- Fixed second bowl under a spin coater's removable one. It keeps spills off the electrics, also while the upper bowl is out.
- Datum: spindle axis, heights from the spindle housing's seat (62 mm across).
- Housing: pilot 33.9 mm; an O-ring, 54 mm bore, in the seat. M3 threads on a 44 mm circle at 35°, 145° and 270°; the bowl's M4 screws pass on a 46 mm circle at 90°, 200° and 340°.
- Above: deck opening 206 mm, cover opening 208 mm. The cover's underside is at 54.7; below it a foam seal, 3.5 mm high, pushes with 9 N.
- Bowl inside: underside falls from 3.1 at radius 33 to 0.5 at radius 83; side at radius 88 up to 8, then 98.5.
- Beneath: a servo drive, top at -3.8, from radius 78 outwards.
- Drain: welded tube 28.6 mm, radius 73.5 mm, at 210°.
- Resist, acetone, PGMEA, isopropanol.
- 300 a year.

The tray must be wider than the hole it guards. Its mouth is 210 mm against 206 in the deck and 208 in the cover, so anything dripping from either edge lands inside.

Height is scarce: the bowl hangs just above and the servo drive stands just below. The floor therefore falls only 2° outwards. That leaves 1.8 mm over the drive; 3° would leave 0.8 mm. Round the floor a 45° flank leads up to the wall and stays clear of the bowl's wider part.

It is spun from 0.61 mm stainless steel 304, which withstands the solvents. That is enough for spills and a 9 N seal. The rim is turned out to 222 mm as a face for that seal.

The middle is flat and clamped on the housing's seat. All six screw holes lie within a 51 mm circle, inside the 54 mm O-ring, so liquid that creeps through them cannot get out to the electrics.

The model, in OpenSCAD:

```openscad
// Drip tray. A second, fixed bowl that is wider than the deck's opening and shuts it off from the electrics. z = 0 is the top of its crown.

$fn = 180;

CLEAR_3 = 3.4;
CLEAR_4 = 4.5;
SHEET = 1.52;
TUB_Z = 15;
COVER_TOP = 218;
BASE_T = 6.35;
BASE_Z = TUB_Z + SHEET;
BASE_TOP = BASE_Z + BASE_T;
CROWN_D = 66;
POST_H = 46;
PLATE_T = 7.94;
PLATE_Z = BASE_TOP + POST_H;
PLATE_TOP = PLATE_Z + PLATE_T;
COLLAR_SCREWS = on_circle(46, [90, 200, 340]);
SCUPPERS = [35, 145, 270];
TRAY_SCREWS = on_circle(44, SCUPPERS);
HOUSING_SEAT = 85;
TRAY_T = 0.61;
TRAY_HOLE = 34.5;
TRAY_FLOOR_D = 181;
TRAY_D = 210;
TRAY_RIM_D = 222;
TRAY_FALL = 2;
TRAY_KNEE = 12.5;
TRAY_SEAL_ROOM = 3.5;
TRAY_Z = PLATE_TOP + HOUSING_SEAT + TRAY_T;
TRAY_H = COVER_TOP - SHEET - TRAY_SEAL_ROOM - TRAY_Z;
TRAY_INSIDE = [
    [TRAY_RIM_D / 2, TRAY_H],
    [TRAY_D / 2, TRAY_H, 1.2],
    [TRAY_D / 2, TRAY_KNEE, 10],
    [TRAY_FLOOR_D / 2, (CROWN_D - TRAY_FLOOR_D) / 2 * tan(TRAY_FALL), 3],
    [CROWN_D / 2, 0, 20],
    [TRAY_HOLE / 2, 0]
];  // radius, height, bend radius
DRAIN_CIRCLE = 147;
DRAIN_ANGLE = 210;
TRAY_STUB_D = 28.575;
CUT_H = 20;  // holes pass right through the floor

function on_circle(diameter, angles) =
    [for (a = angles) diameter / 2 * [cos(a), sin(a)]];

function unit(v) = v / norm(v);

function xy(c) = [c[0], c[1]];

// The arc of radius r that rounds corner p between its neighbours a and b.
function corner_arc(a, p, b, r) =
    let (
        u = unit(a - p),
        v = unit(b - p),
        half = acos(u * v) / 2,
        centre = p + unit(u + v) * r / sin(half),
        from = p + u * r / tan(half) - centre,
        start = atan2(from[1], from[0]),
        turn = (180 - 2 * half) * sign(cross(p - a, b - p)),
        steps = ceil(abs(turn) / 7.5)
    )
    [for (i = [0 : steps]) let (t = start + turn * i / steps) centre + r * [cos(t), sin(t)]];

// The points of a polygon through corners [u, v]; a third number rounds that corner.
function outline(corners) =
    let (n = len(corners))
    [for (i = [0 : n - 1])
        let (c = corners[i])
        each (len(c) == 3
            ? corner_arc(xy(corners[(i + n - 1) % n]), xy(c), xy(corners[(i + 1) % n]), c[2])
            : [c])];

// The section of a bent sheet whose metal lies left of the line through corners; a third number is that bend's inside radius.
function bent(corners, thickness = SHEET) =
    let (
        last = len(corners) - 1,
        ways = [for (i = [0 : last - 1]) unit(xy(corners[i + 1]) - xy(corners[i]))],
        near = [for (i = [0 : last])
            let (c = corners[i])
            len(c) == 3
                ? [c[0], c[1], c[2] + (cross(ways[i - 1], ways[i]) > 0 ? thickness : 0)]
                : c],
        far = [for (i = [last : -1 : 0])
            let (
                c = corners[i],
                before = ways[max(i - 1, 0)],
                after = ways[min(i, last - 1)],
                along = before + after,
                across = xy(c) + [-along[1], along[0]] * thickness / (1 + before * after)
            )
            len(c) == 3
                ? [across[0], across[1], c[2] + (cross(before, after) > 0 ? 0 : thickness)]
                : across]
    )
    outline(concat(near, far));

module holes(places, diameter) {
    for (p = places)
        translate(p)
            cylinder(d = diameter, h = CUT_H, center = true, $fn = 96);
}

module tray() {
    difference() {
        rotate_extrude()
            polygon(bent(TRAY_INSIDE, thickness = TRAY_T));
        holes(on_circle(DRAIN_CIRCLE, [DRAIN_ANGLE]), TRAY_STUB_D);
        holes(TRAY_SCREWS, CLEAR_3);
        holes(COLLAR_SCREWS, CLEAR_4);
    }
}

tray();
```
